A robot fish changes its buoyancy by drawing water into two cylinders. Please design the piston; ten a year, two per fish.

The acrylic cylinder has a 28 mm bore and is 62 long. Its closed end, with the water port, is the datum. The piston's face travels from 0 to 48.

One crosshead plate, 6 thick, moves both pistons. Its near face stays 63 ahead of the piston's face. For each piston it has a slot, 7 wide and open at the bottom. The cylinders may be slightly out of line, so the piston must be able to shift in its slot.

At 3 m depth the water pushes with 18 N. If the drive misses its switch, it presses the piston onto the closed end with 125 N. The seal may be greased, and friction should be low.

The piston must follow its own bore, seal gently and never scratch acrylic. Acetal slides well and turns cleanly, so I make head and rod in one piece from rod stock.

The head is 27.8 across and 10 long. Its groove is 3.2 wide with a 23.8 root, for a 23.3 x 2.4 O-ring. That leaves 2.1 mm for the cord: 12% squeeze, low for easy sliding.

The 10 mm rod ends in a 5 mm neck, 6.2 long, and a 3 mm button. The neck sits in the 7 mm slot with 1 mm free on each side and 0.2 lengthwise, so the piston isn't forced out of line. Pushing loads go through the rod's shoulder and not the neck. At 125 N the rod sees 1.6 MPa.

The slender end is turned first, while the full bar still backs it.

CAD program (CadQuery, mm):

```python
"""Tank piston."""

import cadquery as cq

END_PLAY = 0.2  # lengthwise, of the crosshead plate in the neck
LEAD_IN = 0.3
CYLINDER_BORE = 28
PISTON_L, PISTON_HEAD, PISTON_PLAY, ROD_D, ROD_NECK_D, ROD_BUTTON = 63, 10, 0.2, 10, 5, 3
GROOVE_D = 23.8
GROOVE_W = 3.2
YOKE_T = 6


def groove(root, z0, z1):
    """The ring to cut away for a turned groove."""
    return (
        cq.Workplane("XY", origin=(0, 0, z0))
        .circle(CYLINDER_BORE / 2)
        .circle(root / 2)
        .extrude(z1 - z0)
    )


ROD_NECK = (PISTON_L, PISTON_L + YOKE_T + END_PLAY)
RING_GROOVE = ((PISTON_HEAD - GROOVE_W) / 2, (PISTON_HEAD + GROOVE_W) / 2)

head = (
    cq.Workplane("XY")
    .circle((CYLINDER_BORE - PISTON_PLAY) / 2)
    .extrude(PISTON_HEAD)
    .edges("%CIRCLE")
    .chamfer(LEAD_IN)
)
rod = (
    cq.Workplane("XY", origin=(0, 0, PISTON_HEAD))
    .circle(ROD_D / 2)
    .extrude(ROD_NECK[1] + ROD_BUTTON - PISTON_HEAD)
    .faces(">Z")
    .edges()
    .chamfer(LEAD_IN)
)

result = (
    head.union(rod)
    .cut(groove(GROOVE_D, *RING_GROOVE))
    .cut(groove(ROD_NECK_D, *ROD_NECK))
)
```
